Design the plate that closes a fin stack and anchors the fan's shroud. Datum: the stack's top face on the cooler's axis, x across, y along the air.

Ten 6 mm pipe legs come through at x = ±28, y = 0, ±11 and ±22, and are soldered. The fins below are 90 wide and begin at y = −27.4. The shroud's flat roof has its underside at z = 6 and has to be carried there near the front and near y = 30, with the middle free to be pulled down by 0.3 mm. The pull is 50 N, from an M3 screw at (0, −1.5); its nut may hang 1.5 mm below the plate. Air must not slip between fins and roof. The shroud's sides, 90.5 mm apart inside, come down over the plate by hand. 30,000 a year are wanted.

The plate has to hold the roof up at two lines and let it bend between them. A shallow channel does both: two lips, 6 mm high, run the full 90 mm across at y = −27.4 and 30. They also shut the way over the fins.

It is stamped from 1.2 mm 5052 aluminium in a progressive die and nickel plated for the solder. Even without help from the lips, 50 N in the middle of the 56 mm between the legs gives about 55 MPa in the flat sheet.

The lips' upper ends are chamfered by 2 mm, which leads the shroud's sides on. The leg holes are 6.2 mm. The front pair would end in the bend of the lip and tear or distort there, so they run out through the lip as slots. A 4.2 mm hole takes a clinch nut from below, so no loose nut is needed.

CAD program (FreeCAD, mm):

```python
"""Top plate. Its two lips carry the roof and shut the air's way over the fins; their tapered ends lead the skirts on."""

import FreeCAD as App
import Part
from FreeCAD import Vector

PIPES = 5
PIPE_X = 28
LEG_PITCH = 11
ROWS = [k - PIPES // 2 for k in range(PIPES)]
LEGS = [(x, k * LEG_PITCH) for x in (-PIPE_X, PIPE_X) for k in ROWS]
FIN_T, FIN_PITCH, FINS, FIN_Z = 0.3, 1.6, 51, 38.7
FIN_X = 45
FIN_FRONT = -27.4
TOP_REAR, TOP_T, TOP_LEAD, TOP_HOLE, CLINCH_HOLE = 30, 1.2, 2, 6.2, 4.2
TOP_Z = FIN_Z + (FINS - 1) * FIN_PITCH + FIN_T
SHROUD_Z = 126
SHROUD_T = 1
BOSS_Y = -1.5

TOP_H = SHROUD_Z - SHROUD_T - TOP_Z


def edges_at(shape, axis, z):
    """Edges that run along the axis at height z."""
    return [
        e for e in shape.Edges
        if all(abs(v.Z - z) < 1e-5 for v in e.Vertexes)
        and abs(e.tangentAt(e.FirstParameter).dot(axis)) > 0.999
    ]


X_AXIS, Y_AXIS = Vector(1, 0, 0), Vector(0, 1, 0)

t = TOP_T
profile = [(FIN_FRONT, TOP_H), (FIN_FRONT, 0), (TOP_REAR, 0), (TOP_REAR, TOP_H),
           (TOP_REAR - t, TOP_H), (TOP_REAR - t, t), (FIN_FRONT + t, t), (FIN_FRONT + t, TOP_H)]
wire = Part.makePolygon([Vector(-FIN_X, y, z) for y, z in profile + profile[:1]])
plate = Part.Face(wire).extrude(Vector(2 * FIN_X, 0, 0))
plate = plate.makeFillet(t, edges_at(plate, X_AXIS, t))
plate = plate.makeFillet(2 * t, edges_at(plate, X_AXIS, 0))
plate = plate.makeChamfer(TOP_LEAD, edges_at(plate, Y_AXIS, TOP_H))

holes = [Part.makeCylinder(TOP_HOLE / 2, TOP_H, Vector(x, y, 0)) for x, y in LEGS]
# the front holes run out through the lip
slots = [
    Part.makeBox(TOP_HOLE, LEG_PITCH, TOP_H, Vector(x - TOP_HOLE / 2, y - LEG_PITCH, 0))
    for x, y in LEGS[::PIPES]
]
clinch = Part.makeCylinder(CLINCH_HOLE / 2, TOP_H, Vector(0, BOSS_Y, 0))

result = plate.cut(holes).cut(slots).cut(clinch).removeSplitter()
Part.show(result)
```
